Distances are from a motor's mounting face, positive toward the pump it drives. The shaft enters a 15.9 mm pump bore from 7 to 54 mm and turns it with 7.5 N m at 1,725 rpm through a round-ended key, 4.76 mm square and 35 mm long, centred at 31.5 mm in a keyway whose top is 10.1 mm from the axis. It runs in two bearings of 17 mm bore, at -14 to -2 and -248.5 to -236.5 mm, and carries a 4.2 kg rotor core (bore 25 mm, -178 to -78), a governor (bore 22 mm, -225 to -201) and a fan (-280 to -260, its D-shaped bore tapering from 15.4 mm, flat 6.7 mm from the axis, at -260 to 15.01 mm, flat 6.53 mm from the axis, at -280) kept on by a 12 mm E-clip; the yearly need is 3,000.

Everything but the front bearing and the key goes on from the rear, so the diameters step up from that end: 15, 17, 22, 25 and a 28 mm collar. Each piece slides loosely over the seats before its own and stops at a shoulder. The rotor and governor seats are 0.04 mm oversize to grip, with a pilot 0.3 mm under the bore to start them straight.

The shaft is C45, turned from 28 mm drawn bar and ground on its seats. The drive end is 15.875 mm, a sliding fit in the pump. The keyseat's floor lies 5.2 mm from the axis, which puts the key's top at 9.96 mm, 0.14 mm under the keyway. On the 13.1 mm left across the keyseat, 7.5 N m gives about 17 MPa of shear, which is low for C45.

A flat 6.5 mm from the axis drives the fan, and a groove 1.35 mm wide takes its clip.

CAD program (FreeCAD, mm):

```python
"""Motor shaft."""

import FreeCAD as App
import Part
from FreeCAD import Vector

END_PLAY = 0.2
SHAFT_D = 15.875
SHAFT_L = 52.3
SHAFT_STEP = 4.7
KEY = 4.76
KEY_L = 35
KEY_Z = 31.5
KEY_FLOOR = 5.2
SHELL_L = 218
SHIELD_L = 17
MOTOR_L = SHELL_L + 2 * SHIELD_L
MOTOR_BEARING, BEARING_FLOOR, WAVE_T = (17, 40, 12), 2, 1.5  # 6203-2RS
FRONT_BEARING_Z, REAR_BEARING_Z = -BEARING_FLOOR - MOTOR_BEARING[2], BEARING_FLOOR + WAVE_T - MOTOR_L
MOTOR_JOURNAL, REAR_SHOULDER = MOTOR_BEARING[0] + 0.01, REAR_BEARING_Z + MOTOR_BEARING[2]
STACK_Z = -128
STACK_L = 100
CORE_TIGHT = 0.04
STACK_FRONT, STACK_BACK = STACK_Z + STACK_L / 2, STACK_Z - STACK_L / 2
SHAFT_BAR, ROTOR_BORE, GOVERNOR_BORE, GOVERNOR_L = 28, 25, 22, 24
GOVERNOR_Z = -225
FAN_Z = -260
FAN_HUB = 20
FAN_BORE = 15
FAN_FLAT = 6.5
E_CLIP = (12, 23, 1.3)
SHAFT_TAIL = -284


def turned(section):
    """Revolves (diameter, z) points about Z; a third number rounds that corner."""
    points = [Vector(p[0] / 2, 0, p[1]) for p in section]
    face = Part.Face(Part.makePolygon(points + [points[0]]))
    body = face.revolve(Vector(0, 0, 0), Vector(0, 0, 1), 360)
    for d, z, radius in (p for p in section if len(p) == 3):
        corner = [
            e
            for e in body.Edges
            if isinstance(e.Curve, Part.Circle)
            and abs(e.Curve.Radius - d / 2) < 1e-4
            and abs(e.Curve.Center.z - z) < 1e-4
        ]
        body = body.makeFillet(radius, corner)
    return body


SHAFT_NOSE = [(SHAFT_D - 1, SHAFT_L), (SHAFT_D, SHAFT_L - 0.5), (SHAFT_D, SHAFT_STEP), (MOTOR_JOURNAL, SHAFT_STEP - 1)]
FAN_SEAT = [(FAN_BORE - 1, SHAFT_TAIL), (FAN_BORE - 0.05, SHAFT_TAIL + 0.5), (FAN_BORE - 0.05, FAN_Z)]
CLIP_Z = [FAN_Z - FAN_HUB - END_PLAY - z for z in (E_CLIP[2] + 0.05, 0)]


def press_seat(bore, pilot, start, shoulder):
    """Section from a loose pilot up a lead-in, and along the seat to its shoulder."""
    return [(bore - 0.3, pilot), (bore - 0.3, start - 1), (bore + CORE_TIGHT, start), (bore + CORE_TIGHT, shoulder, 0.4)]


GOVERNOR_SEAT = press_seat(GOVERNOR_BORE, REAR_SHOULDER, GOVERNOR_Z, GOVERNOR_Z + GOVERNOR_L)
ROTOR_SEAT = press_seat(ROTOR_BORE, GOVERNOR_Z + GOVERNOR_L, STACK_BACK, STACK_FRONT)
FRONT_SHOULDER = [(22, FRONT_BEARING_Z), (SHAFT_BAR, FRONT_BEARING_Z - 3)]

r = KEY / 2
bottom, top = KEY_Z - KEY_L / 2, KEY_Z + KEY_L / 2
a, b = Vector(KEY_FLOOR, -r, bottom + r), Vector(KEY_FLOOR, r, bottom + r)
c, d = Vector(KEY_FLOOR, r, top - r), Vector(KEY_FLOOR, -r, top - r)
slot = Part.Wire([
    Part.Arc(a, Vector(KEY_FLOOR, 0, bottom), b).toShape(),
    Part.LineSegment(b, c).toShape(),
    Part.Arc(c, Vector(KEY_FLOOR, 0, top), d).toShape(),
    Part.LineSegment(d, a).toShape(),
])
key = Part.Face(slot).extrude(Vector(KEY, 0, 0))

clip_base, clip_t = Vector(0, 0, CLIP_Z[0]), CLIP_Z[1] - CLIP_Z[0]
clip_groove = Part.makeCylinder(FAN_BORE / 2, clip_t, clip_base).cut(
    Part.makeCylinder(E_CLIP[0] / 2, clip_t, clip_base)
)
fan_flat = Part.makeBox(5, FAN_BORE, 30, Vector(FAN_FLAT, -FAN_BORE / 2, FAN_Z - 30))

shaft = turned([(0, SHAFT_TAIL), *FAN_SEAT, (MOTOR_JOURNAL, FAN_Z), (MOTOR_JOURNAL, REAR_SHOULDER, 0.4), *GOVERNOR_SEAT, *ROTOR_SEAT,
                (SHAFT_BAR, STACK_FRONT), *FRONT_SHOULDER[::-1], (MOTOR_JOURNAL, FRONT_BEARING_Z, 0.4), *SHAFT_NOSE[::-1], (0, SHAFT_L)])

result = shaft.cut(key).cut(clip_groove).cut(fan_flat).removeSplitter()
Part.show(result)
```
